A film guide roller, 0.65 kg, turns at up to about 75 rpm on 6 mm steel pins at its ends, and each pin needs a bearing on a 3 mm steel side plate that can be drilled and tapped. Taking the pin's axis as origin, film pulls the roller forward and 5 to 11° upward with up to 60 N at each end, yet the user must be able to lift it out upward and to the rear, without tools, to thread film. The roller ends 9 mm from the plate and the pin 1 mm from it; a roller at 149 °C turns with its surface 31 mm from the axis, in dry indoor air. The machine has two such bearings, 4,000 a year.

The bearing must be open for lifting out and still hold against the film. A slot 6.3 mm wide rises from the axis at 60° toward the rear. The film's pull points more than 100° away from that direction, so it presses the pin into the closed end, and weight helps. The mouth's corners are rounded by 1.5 mm to guide the pin in.

Acetal runs dry against steel. The pin bears on 7 mm of length, so the worst pressure is 60 / (6 × 7) = 1.4 MPa, and no separate bush is needed.

The shape is flat, so it is cut from 8 mm sheet with no mould. That leaves 1 mm to the roller's end. The block is 30 × 31 mm, and two M5 screws, 14 mm apart and 16 mm below the axis, hold it to the plate and stop it turning.

The part in FreeCAD (millimetres):

```python
"""Idler hook. Weight and the film's pull seat the lower idler; it lifts out backward for threading."""

import FreeCAD as App
import Part
from FreeCAD import Vector

DOWEL_HOLE = 6.3
CARRIER_T = 8
CARRIER_HOLE = 5.8
HOOK_ANGLE = 60
HOOK_SCREWS = [(-7, -16), (7, -16)]

Z0 = -CARRIER_T / 2

# round seat at the origin, open at the far end
slot = Part.makeCylinder(DOWEL_HOLE / 2, CARRIER_T, Vector(0, 0, Z0)).fuse(
    Part.makeBox(20, DOWEL_HOLE, CARRIER_T, Vector(0, -DOWEL_HOLE / 2, Z0))
)
slot = slot.removeSplitter().rotated(Vector(0, 0, 0), Vector(0, 0, 1), HOOK_ANGLE)

screw_holes = [
    Part.makeCylinder(CARRIER_HOLE / 2, CARRIER_T, Vector(x, y, Z0))
    for x, y in HOOK_SCREWS
]

hook = Part.makeBox(30, 31, CARRIER_T, Vector(-15, -24, Z0))
corners = [e for e in hook.Edges if abs(e.CenterOfMass.z) < 1]
hook = hook.makeFillet(3, corners)
hook = hook.cut([slot] + screw_holes).removeSplitter()

# the two edges of the slot's mouth
mouth = [
    e
    for e in hook.Edges
    if -1 < e.CenterOfMass.x < 9
    and 6.9 < e.CenterOfMass.y < 7.1
    and abs(e.CenterOfMass.z) < 1
]
hook = hook.makeFillet(1.5, mouth)

result = hook
Part.show(result)
```
